- Closes a service opening in the deck of a load platform. Fitters open it from above to reach bolts and plugs.
- The opening is 363 mm square with corner radii of 7.5 mm. All positions are from its centre.
- A ledge 12 mm below the deck's surface supports the cover on all four sides; the clear opening inside it is 320 mm square.
- The ledge has four M8 threads at (±164, ±164).
- Loads slide and stand on the deck, so nothing may rise above its surface.
- Worst load: a foot 250 mm square with 49 kN, in the middle.
- There is no gap to get fingers under, so the cover needs a way to be lifted.
- 48 a year, for dusty halls.

The ledge's depth sets a 12 mm plate, and the foot asks whether that is enough. Bent one way only, it sees 49,050/4 × (320 − 125) = 2.39 kN m. Across the centre hole 348 mm of width remain, so the stress is 286 MPa. S355 stands that, and support on all four sides lowers it.

The outline is 360 mm square with 6 mm corners, which leaves 1.5 mm all round. It is laser cut; the holes are then drilled and countersunk in a jig, so that they match the ledge. Four 9 mm holes have 90-degree countersinks of 18.2 mm, which sink M8 heads below the surface.

A 12 mm thread in the middle takes a lifting eye, and a flush plug closes it in use. The cover weighs 0.36² × 0.012 × 7,850 = 12 kg, so one person can lift it.

The model, in build123d:

```python
"""Module hatch."""

from functools import cache
from build123d import *

PLATE = 12
CLEAR = {3: 3.4, 4: 4.5, 5: 5.5, 6: 6.6, 8: 9, 10: 11, 12: 13.5, 16: 17.5, 36: 38}
HATCH = 360
HATCH_R = 6
HATCH_INSET = 16
HATCH_EYE = 12
BIG_HATCH = (1060, 720)
HATCH_SCREWS = [(i * (HATCH / 2 - HATCH_INSET), j * (HATCH / 2 - HATCH_INSET)) for i in (-1, 1) for j in (-1, 1)]
BIG_HATCH_SCREWS = [(i * (BIG_HATCH[0] / 2 - HATCH_INSET), j * (BIG_HATCH[1] / 2 - HATCH_INSET)) for i in (-1, 1) for j in (-1, 1)]
SINK_D = 18.2  # takes ISO 10642 M8
HIGH = (Align.CENTER, Align.CENTER, Align.MAX)


def holes(points, diameter, plane=Plane.XY, depth=None):
    """Through holes along the plane's normal, or as deep as given below the plane."""
    with Locations(plane), Locations(*points):
        if depth:
            Cylinder(diameter / 2, depth, align=HIGH, mode=Mode.SUBTRACT)
        else:
            Hole(diameter / 2)


@cache
def make_hatch(big=False):
    size, screws = (BIG_HATCH, BIG_HATCH_SCREWS) if big else ((HATCH, HATCH), HATCH_SCREWS)
    with BuildPart() as part:
        with BuildSketch():
            RectangleRounded(*size, HATCH_R)
        extrude(amount=PLATE / 2, both=True)
        with Locations(Plane.XY.offset(PLATE / 2)), Locations(*screws):
            CounterSinkHole(CLEAR[8] / 2, SINK_D / 2, counter_sink_angle=90)
        holes([(0, 0)], HATCH_EYE)  # thread for a lifting eye, closed by a flush plug
    return part.part


result = make_hatch()
```
